Last gear in the drive of a toy car's rear wheel; it turns the axle. Lengths run inward from the face of a collar on that axle, in mm.

1. Axle: 2.0 steel, knurled from 0.2 to 2.0. The gear goes on from the inner end, up to the collar.
2. Mating pinion: 12 teeth, module 0.3, 20 degrees, profile shift +0.3, on a centre distance of 6.3. Its teeth run from 0.5 to 2.6, and its own larger wheel begins at 2.6.
3. Ratio 2.5 to 1.
4. The gearbox wall is 5.04 below the axle.
5. Peak torque is 5.1 mN m, at up to 158 rpm, in grease and out of earshot if possible.
6. 60,000 a year.

A ratio of 2.5 on 12 teeth makes 30, and the centre distance then asks for a profile shift of -0.3. The gear is moulded in acetal, which runs quietly and wears little at this load. The tooth force is 5.1 / 4.5 = 1.1 N, which on a 1.5 mm face bends the teeth with about 8 MPa.

Over its tips it measures 9.5 mm, about 0.3 mm clear of the wall. The teeth lie from 0.5 to 2.0, within the pinion's length, and 0.6 mm short of the wheel beside them.

A 4 mm boss fills the last 0.5 mm to the collar, so pressing the gear home sets its place. The bore is 1.98 mm with a lead-in at both ends, and the knurl carries the torque.

The web is sunk 0.4 mm on the inner face. The gate lies there, so its stub can't touch the neighbouring wheel.

The model, in CadQuery:

```python
"""Output gear. z = 0 is its inner face and z runs outward; the collar's face lies at z = 2."""

from math import acos, cos, degrees, pi, radians, sin, tan
import cadquery as cq

PLAY = 0.1  # between the axle's collar and the gearbox wall outside it
HUB_BOSS_D = 4
AXLE_D = 2
KNURL_GRIP = 0.02
MODULE = 0.3
WHEEL = 30
SHIFT = 0.3
BACKLASH = 0.06
PRESSURE_ANGLE = 20
WHEEL_TIP = 0.04  # the wheels' teeth are this much longer, so that they overlap in mesh with all play taken up
FACE, WHEEL_GAP = 1.5, 0.6  # half of the gap between neighbouring wheels is left with all end play taken up
LEVEL = FACE + WHEEL_GAP
WEB_IN, WEB_OUT, WEB_SUNK = 1.7, 3.2, 0.4  # each wheel's sunk web hides its gate
COLLAR_T = 0.7
CASE_OUT = 19.1
CASE_IN = 10.6
CASE_WALL = 1.1
FIRST_LEVEL = CASE_IN + 0.4


def polar(length, angle):
    return length * cos(radians(angle)), length * sin(radians(angle))


def teeth(count, shift):
    """An involute spur gear's outline, with a tooth on +x."""
    pitch_r, alpha = MODULE * count / 2, radians(PRESSURE_ANGLE)
    base, root = pitch_r * cos(alpha), pitch_r - MODULE * (1.25 - shift)
    tip = pitch_r + MODULE * (1 + shift) + WHEEL_TIP
    middle = (base + tip) / 2
    thickness = MODULE * (pi / 2 + 2 * shift * tan(alpha)) - BACKLASH / 2

    def involute(angle):
        return tan(angle) - angle

    def flank(k, r, way):
        half = degrees(thickness / 2 / pitch_r + involute(alpha) - involute(acos(base / max(r, base))))
        return polar(r, 360 * k / count + way * half)

    outline = cq.Workplane("XY").moveTo(*flank(-1, root, 1))
    for k in range(count):
        outline = (
            outline.lineTo(*flank(k, root, -1))
            .lineTo(*flank(k, base, -1))
            .threePointArc(flank(k, middle, -1), flank(k, tip, -1))
            .lineTo(*flank(k, tip, 1))
            .threePointArc(flank(k, middle, 1), flank(k, base, 1))
            .lineTo(*flank(k, root, 1))
        )
    return outline.close()


def turned(*points):
    """A solid of revolution about z, from the corners (r, z) of its profile."""
    return cq.Workplane("XZ").polyline(points).close().revolve(360, (0, 0), (0, 1))


def bore(d, z0, z1, lead=0.2):
    """A through bore with a lead-in at both ends."""
    return turned((0, z0), (d / 2 + lead, z0), (d / 2, z0 + lead), (d / 2, z1 - lead), (d / 2 + lead, z1), (0, z1))


def wheel():
    web = turned((WEB_IN, 0), (WEB_OUT, 0), (WEB_OUT - 0.15, WEB_SUNK), (WEB_IN + 0.15, WEB_SUNK))
    return teeth(WHEEL, -SHIFT).extrude(FACE).cut(web)


THIRD_LEVEL = FIRST_LEVEL + 2 * LEVEL
CASE_FLOOR = CASE_OUT - CASE_WALL
COLLAR_LEVEL = CASE_FLOOR - PLAY - COLLAR_T
OUTPUT_L = COLLAR_LEVEL - THIRD_LEVEL

hub = cq.Workplane("XY", origin=(0, 0, FACE)).circle(HUB_BOSS_D / 2).extrude(OUTPUT_L - FACE)
gear = wheel().union(hub).cut(bore(AXLE_D - KNURL_GRIP, 0, OUTPUT_L))

result = gear
```
